An arm joins a support ring to the lock that slides on a stand's upright. Take the upright's axis as datum.

- Inner end: the lock's outer face is a vertical round ridge of 7.2 mm radius, 22 mm tall, whose crest is 10 mm from the datum.
- Outer end: a level ring of 6 mm round wire, either 87 or 64 mm in outside diameter. One arm should serve both.
- The centre of the 87 mm ring must lie 95 to 105 mm from the datum, to stand under a clamp.
- Load at the ring's centre: 5 N, and 50 N when a hand presses the ware down, without lasting bend.
- Both joints are permanent. Surroundings: a wiped laboratory bench.
- Quantity: 60,000 a year.

The 50 N push decides the section. Its lever to the root is 90 mm, which gives 4,500 N mm. In 6 mm wire that is 212 MPa, well under the 355 MPa yield of S355; in 4 mm wire it would be over 700 MPa.

The stem is cut from straightened wire and welded at both ends. Its free length of 46.5 mm puts the large ring's centre at 10 + 46.5 + 43.5 = 100 mm.

The outer end is coped so that it straddles the ring's wire by 1.5 mm. This locates the ring and gives the weld an area, where a flat end would touch at a point. Across the stem's width the two rings' curves differ by only about 0.04 mm, so one cope fits both.

The inner end is shown as welded: it swells to 6.5 mm and sinks 0.25 mm over the lock's round face, which it meets across the middle 3.8 mm of its width. At the sides a gap of up to 0.5 mm stays open. The welded strip has a section modulus of about 22 mm³, so the 50 N push puts some 200 MPa on it, no more than on the wire. Plating comes after welding.

The part in CadQuery (millimetres):

```python
"""Stem. As welded, from the lock's ridge to the ring; one cope serves both rings.

The origin is on the ridge's crest, 10 mm from the upright's axis; x points outward and z up.
"""

import cadquery as cq

BOSS_T, BOSS_BEND_R = 4, 3.2  # the lock's strip: its gauge and inner bend radius, which add up to the ridge's radius
SEAT_W = 22
RIDGE_R = BOSS_BEND_R + BOSS_T
WIRE_D, STEM_L = 6, 46.5
UPSET_D, UPSET_L, UPSET_LAP = 6.5, 2, 0.25  # the stem's root swells and sinks over the lock's ridge as it is welded
COPE_H = 1.5  # its other end straddles the ring so far
LARGE_D = 87

stem = (
    cq.Workplane("XY")
    .polyline([
        (-UPSET_LAP, 0), (STEM_L + COPE_H, 0), (STEM_L + COPE_H, WIRE_D / 2), (UPSET_L, WIRE_D / 2),
        (UPSET_L / 2, UPSET_D / 2), (-UPSET_LAP, UPSET_D / 2),
    ])
    .close()
    .revolve(360, (0, 0, 0), (1, 0, 0))
)

ridge = (
    cq.Workplane("XY", origin=(-RIDGE_R, 0, 0))
    .transformed(rotate=(0, 0, 180))
    .cylinder(SEAT_W, RIDGE_R)
)

ring = (
    cq.Workplane("XZ", origin=(STEM_L + LARGE_D / 2, 0, 0))
    .moveTo((LARGE_D - WIRE_D) / 2, 0)
    .circle(WIRE_D / 2)
    .revolve(360, (0, 0, 0), (0, 1, 0))
)

result = stem.cut(ridge).cut(ring)
```
